If a baker's thermostat sticks, a thermal fuse must feel the plate's heat and open at 240 °C. Something must hold the fuse firmly on its seat for the product's life. Datum: the axis of an M4 screw in the plate, and the flat top of its post; mm.

- The fuse lies in a woven glass sleeve, 6 across and 40 long. Its axis runs square to the line from the screw, 10 away.
- The seat under the sleeve is level with the post's top.
- The fuse's metal body is 4 across and 12 long, centred opposite the screw.
- The screw's pan head is 8 across.
- The sleeve must be pressed down without being cut, and the fuse must be replaceable.
- Temperature: normally about 200 °C, 240 °C in a fault.
- 100,000 a year.

Steady pressure on a soft sleeve near 200 °C calls for a spring that doesn't rust, so the clip is 301 stainless spring steel, 0.3 mm thick. It is made in a progressive die and tumbled to take the burrs off before it touches the glass.

The strip is 9 mm wide and lies across most of the fuse's 12 mm body. It runs flat under the screw, rises, passes over the sleeve and turns 3.5 mm down on the far side, so the sleeve can't roll out.

The space under the arch is 5.5 mm high for a 6 mm sleeve, and this 0.5 mm squeeze keeps the fuse on its seat. Inside, the arch is 6.7 mm wide with 1.8 mm corner radii. The foot stays flat to 4.5 mm from the axis, which clears the screw's head, and has a 4.5 mm hole.

CAD program (FreeCAD, mm):

```python
"""Fuse clip."""

import math

import FreeCAD as App
import Part
from FreeCAD import Vector

CLIP_T, CLIP_W, CLIP_R, CLIP_H, CLIP_FOOT, CLIP_SPAN, CLIP_LIP, CLIP_HOLE = 0.3, 9, 1.8, 5.5, 6, 7, 3.5, 4.5
FUSE_X = -10

half = CLIP_T / 2
near, far, top = FUSE_X + CLIP_SPAN / 2, FUSE_X - CLIP_SPAN / 2, CLIP_H + half
outer = CLIP_R + CLIP_T  # bend radius on the outside of the strip


def point(x, z):
    return Vector(x, -CLIP_W / 2, z)


def bend(x, z, radius, start, end):
    """Start, middle and end point of an arc around (x, z), angles in degrees."""
    angles = [math.radians(a) for a in (start, (start + end) / 2, end)]
    return [point(x + radius * math.cos(a), z + radius * math.sin(a)) for a in angles]


foot_x, near_x, far_x = near - half + outer, near - half - CLIP_R, far + half + CLIP_R
bend_z = CLIP_H - CLIP_R

foot_under = bend(foot_x, outer, outer, 270, 180)
near_inside = bend(near_x, bend_z, CLIP_R, 0, 90)
far_inside = bend(far_x, bend_z, CLIP_R, 90, 180)
far_outside = bend(far_x, bend_z, outer, 180, 90)
near_outside = bend(near_x, bend_z, outer, 90, 0)
foot_over = bend(foot_x, outer, CLIP_R, 180, 270)

edges = [
    Part.Arc(*foot_under).toShape(),
    Part.makeLine(foot_under[2], near_inside[0]),
    Part.Arc(*near_inside).toShape(),
    Part.makeLine(near_inside[2], far_inside[0]),
    Part.Arc(*far_inside).toShape(),
    Part.makeLine(far_inside[2], point(far + half, top - CLIP_LIP)),
    Part.makeLine(point(far + half, top - CLIP_LIP), point(far - half, top - CLIP_LIP)),
    Part.makeLine(point(far - half, top - CLIP_LIP), far_outside[0]),
    Part.Arc(*far_outside).toShape(),
    Part.makeLine(far_outside[2], near_outside[0]),
    Part.Arc(*near_outside).toShape(),
    Part.makeLine(near_outside[2], foot_over[0]),
    Part.Arc(*foot_over).toShape(),
    Part.makeLine(foot_over[2], point(CLIP_FOOT, CLIP_T)),
    Part.makeLine(point(CLIP_FOOT, CLIP_T), point(CLIP_FOOT, 0)),
    Part.makeLine(point(CLIP_FOOT, 0), foot_under[0]),
]
clip = Part.Face(Part.Wire(edges)).extrude(Vector(0, CLIP_W, 0))
clip = clip.cut(Part.makeCylinder(CLIP_HOLE / 2, 3, Vector(0, 0, -1.5)))

result = clip
Part.show(result)
```
